A hose reel's rewind spring is anchored on a steel arbor that must not turn in use. This part holds the arbor, and it is also how a fitter winds up the spring. Heights are along the axis from the reel's mid-plane.

- Arbor: 16 mm across, two flats 12 mm apart and 16 mm long, end at 104 mm, tapped M6.
- Side plate: bore 64.4 mm, seat round it at 116 mm, two pilot holes for 3.5 mm tapping screws at 39 mm radius, opposite each other.
- Spring torque: up to 7.3 Nm.
- The fitter turns it with a tool, several turns, before it is fixed.
- A snap-in cover, 66 × 28 mm, hides the centre. Its underside lies at 121 mm and its two legs, 8 mm wide, stand 18 mm either side of the axis.
- A latch cup turns behind, below 103 mm; inside 35 mm radius it is open down to 70 mm.
- 4,000 a year.

Torque passes from steel flats into this part, so it is glass-filled nylon (PA6-GF30), injection moulded.

A 23 mm boss reaches 15 mm down over the flats. With play, each flat presses on one half of its 10.6 mm width. The couple is 7.3 Nm / 7.05 mm = 1,035 N, or about 13 MPa on average over 5.3 × 15 mm, and twice that at the flat's edge.

The body is a cup that centres in the side plate's bore, with a 90 mm flange on the seat. Two screws through the flange take 7.3 / (2 × 0.039) = 94 N each. Two holes opposite each other also let the spring be set in half turns.

A 6.6 mm hole in the floor takes an M6 screw into the arbor, so the two stay together while the plate is turned. Two bowed ribs stand up for the tool, and the cover sits between them, with slots in the floor for its legs. With a plain flange, nothing would stop the plate from spinning back if the tool slips. With up to 7.3 Nm behind them, the ribs and the tool could injure the fitter's hand. The flange's edge therefore has 60 ratchet teeth, 2 mm deep. They let the plate be wound clockwise, seen from outside, and stop it from turning back.

The pawls are needed only until the plate is fixed, so they belong to the jig that holds the reel, not to every side plate. The jig's designer is asked for two sprung steel pawls, opposite each other and clear of the flange screws. They stand 8 mm high from the seat, so that they still catch a plate that lifts a little. At rest the teeth hold 7.3 Nm / 44 mm = 166 N, which is 30 MPa on a tooth's 5.5 mm² face even if one pawl carries it all.

If the tool slips, the plate turns back by up to one tooth, 6°, before the pawls catch it, and brings 7.3 × 0.105 = 0.76 J. Rubber behind the pawls, giving 3 mm, is asked for too. It keeps the blow to 2 × (0.76 J + 166 N × 3 mm) / 3 mm = 840 N, or 76 MPa on the two teeth, where moist PA6-GF30 bears about 110 MPa. The pawls are set to hold the plate about 1° short of the flange screws' place. The tool turns it the rest of the way for the first screw, and the pawls stay in until both screws are in.

The model below is of the plate alone, and without the pawls it can still spin back. Let go at 7.3 Nm, it crosses a tooth in about 1 ms, and a slow pawl could miss. No fitter may therefore wind it by hand until the jig has its pawls and rubber, and they have caught a plate let go on purpose at full torque, with all hands clear.

The part in CadQuery (millimetres):

```python
"""Tension plate."""

from math import radians, tan
import cadquery as cq

WALL = 3
RING_Z = 116
CAP_R, CAP_T, CUP_R, CAP_FLOOR, CAP_SCREW_R = 45, 3, 32, 104, 39
TEETH, TOOTH_H = 60, 2  # ratchet on the flange's edge
COVER_L, COVER_END, COVER_MID, COVER_Z, COVER_LEG = 66, 9, 14, 121, 18
ARBOR_D = 16
ARBOR_FLATS = 12
FLATS_L = 16
DRAFT = 0.6


def turned(points):
    """Revolves an outline of (radius, z) about the z axis."""
    return cq.Workplane("XZ").polyline(points).close().revolve(360, (0, 0, 0), (0, 1, 0))


def post(d, z0, z1):
    """A round boss or cored hole, d across at z0, that narrows toward z1."""
    return turned([(0, z0), (d / 2, z0), (d / 2 - abs(z1 - z0) * tan(radians(DRAFT)), z1), (0, z1)])


def lens(length, levels):
    """The bowed outline of the tension plate's cover, widened by so much at each (z, widening)."""
    outlines = []
    for z, grow in levels:
        x, end, mid = length / 2 + grow, COVER_END + grow, COVER_MID + grow
        outlines.append(
            cq.Workplane("XY", origin=(0, 0, z))
            .moveTo(x, end)
            .threePointArc((0, mid), (-x, end))
            .lineTo(-x, -end)
            .threePointArc((0, -mid), (x, -end))
            .close()
            .val()
        )
    return cq.Workplane(obj=cq.Solid.makeLoft(outlines, True))


top, floor = RING_Z + CAP_T, CAP_FLOOR + WALL
plate = turned([
    (0, CAP_FLOOR), (CUP_R - 0.15, CAP_FLOOR), (CUP_R, RING_Z), (CAP_R, RING_Z), (CAP_R, top - 1), (CAP_R - 1, top), (CUP_R + 0.5, top),
    (CUP_R, COVER_Z), (CUP_R - 2.7, COVER_Z), (CUP_R - WALL, floor), (0, floor),
])

# ratchet teeth for the winding jig's pawls: their steep faces stop the plate from turning counterclockwise
pitch = 360 / TEETH
outline = cq.Workplane("XY", origin=(0, 0, CAP_FLOOR - 1)).moveTo(CAP_R + 1, 0)
for k in range(TEETH):
    outline = outline.polarLineTo(CAP_R - TOOTH_H, k * pitch).polarLineTo(CAP_R + 1, (k + 1) * pitch)
ratchet = outline.close().extrude(COVER_Z - CAP_FLOOR + 2).rotate((0, 0, 0), (0, 0, 1), pitch / 2)
plate = plate.intersect(ratchet)

# the two bowed ribs that a tool grips
ribs = (
    lens(COVER_L, [(CAP_FLOOR + 1, 3.6), (COVER_Z + 3, 3.3)])
    .cut(lens(COVER_L + 8, [(CAP_FLOOR, 0.2), (COVER_Z + 4, 0.6)]))
    .intersect(turned([
        (0, CAP_FLOOR), (CUP_R - 1, CAP_FLOOR), (CUP_R - 1, top - 1), (CUP_R + 4, top - 1), (CUP_R + 3.5, COVER_Z + 4), (0, COVER_Z + 4),
    ]))
)
plate = plate.union(ribs)

# radial webs, drafted toward the top
foot = 1
crest = foot - (top - floor + 1) * tan(radians(DRAFT))
for way in (1, -1):
    web = (
        cq.Workplane("XZ", origin=(0, way * (COVER_MID + 2), 0))
        .polyline([(-foot, floor - 1), (foot, floor - 1), (crest, top), (-crest, top)])
        .close()
        .extrude(-way * (CUP_R - 1 - COVER_MID - 2))
    )
    plate = plate.union(web)

screws = (
    cq.Workplane("XY", origin=(0, 0, RING_Z - 1))
    .pushPoints([(0, CAP_SCREW_R), (0, -CAP_SCREW_R)])
    .circle(4 / 2)
    .extrude(CAP_T + 2)
)
plate = plate.cut(screws).union(post(ARBOR_D + 7, CAP_FLOOR, CAP_FLOOR - FLATS_L + 1))

# socket for the arbor's flats
socket = (
    cq.Workplane("XY", origin=(0, 0, CAP_FLOOR - FLATS_L))
    .rect(2 * ARBOR_D, ARBOR_FLATS + 0.4)
    .extrude(FLATS_L, taper=DRAFT)
    .intersect(post(ARBOR_D + 0.4, CAP_FLOOR - FLATS_L, CAP_FLOOR))
)
plate = plate.cut(socket)

bore = cq.Workplane("XY", origin=(0, 0, CAP_FLOOR - 1)).circle(6.6 / 2).extrude(WALL + 2)
slots = (
    cq.Workplane("XY", origin=(0, 0, CAP_FLOOR - 1))
    .pushPoints([(way * (COVER_LEG - 1.45), 0) for way in (1, -1)])
    .rect(3.1, 2 * 4.3)
    .extrude(WALL + 2)
)

result = plate.cut(bore).cut(slots)
```
